We need the piece that ties the two long rails of a field rover's chassis together. The rails are 30 mm square weldable steel tube, parallel, with 176 mm between their inner faces. Take the middle of that gap, level with the rails' top faces, as datum.

In a hard turn the suspension squeezes the rails together with up to 4 kN. Some of these pieces also carry a charger of 7 kg, which bumps load to 3 g. Its thin feet lie flat on the top face and are held by M6 screws from above, 50 mm either side of the datum. There is no access from below or inside once the chassis is joined. The same piece, turned over, ties the upper rails and takes an earth lead at one of these points.

Keep within 40 mm below the rails' tops. The chassis is painted and works in mud. We build 40 a year.

The squeeze of 4 kN and the blind M6 fixings settle this piece. I use 30 x 30 x 3 mm square tube in S235, sawn square to 176 mm and welded between the rails. It matches their height, so the charger's feet sit level, and it welds to them without trouble.

A 3 mm wall is too thin for a good M6 thread, and nobody can hold a nut inside. Two 9 mm holes in the top wall, 50 mm either side of the middle, therefore take blind rivet nuts. They are countersunk to 10 mm so that the nut heads lie flush under the feet. Open holes also let the air out while the ends are welded shut.

At a hole about 270 mm² of steel remain, so 4 kN gives 15 MPa. Saw, drill and countersink are all it needs.

The model, in CadQuery:

```python
"""Cross member. x runs from rail to rail, z up; the origin is the middle of the tube, 15 mm below the datum at the rails' tops."""

import cadquery as cq

RIVET_HOLE = 9
RIVET_HEAD = 10
TUBE, TUBE_WALL = 30, 3
SPINE_X = 118
CROSS_HOLE_X = 50


def rivet_nut_holes(body, points):
    """Through the top wall of a frame tube, countersunk for a flush head."""
    return (
        body.faces(">Z")
        .workplane(origin=(0, 0, 0))
        .pushPoints(points)
        .cskHole(RIVET_HOLE, RIVET_HEAD, 90, depth=TUBE / 2)
    )


def box_tube(width, height, wall, length):
    corner = 2 * wall
    bore = (
        cq.Workplane("XY")
        .box(length, width - 2 * wall, height - 2 * wall)
        .edges("|X")
        .fillet(corner - wall)
    )
    return cq.Workplane("XY").box(length, width, height).edges("|X").fillet(corner).cut(bore)


def pair(x, y=0):
    return [(-x, y), (x, y)]


def make_cross_member():
    member = box_tube(TUBE, TUBE, TUBE_WALL, 2 * (SPINE_X - TUBE))
    return rivet_nut_holes(member, pair(CROSS_HOLE_X))  # they also vent the tube for welding


result = make_cross_member()
```
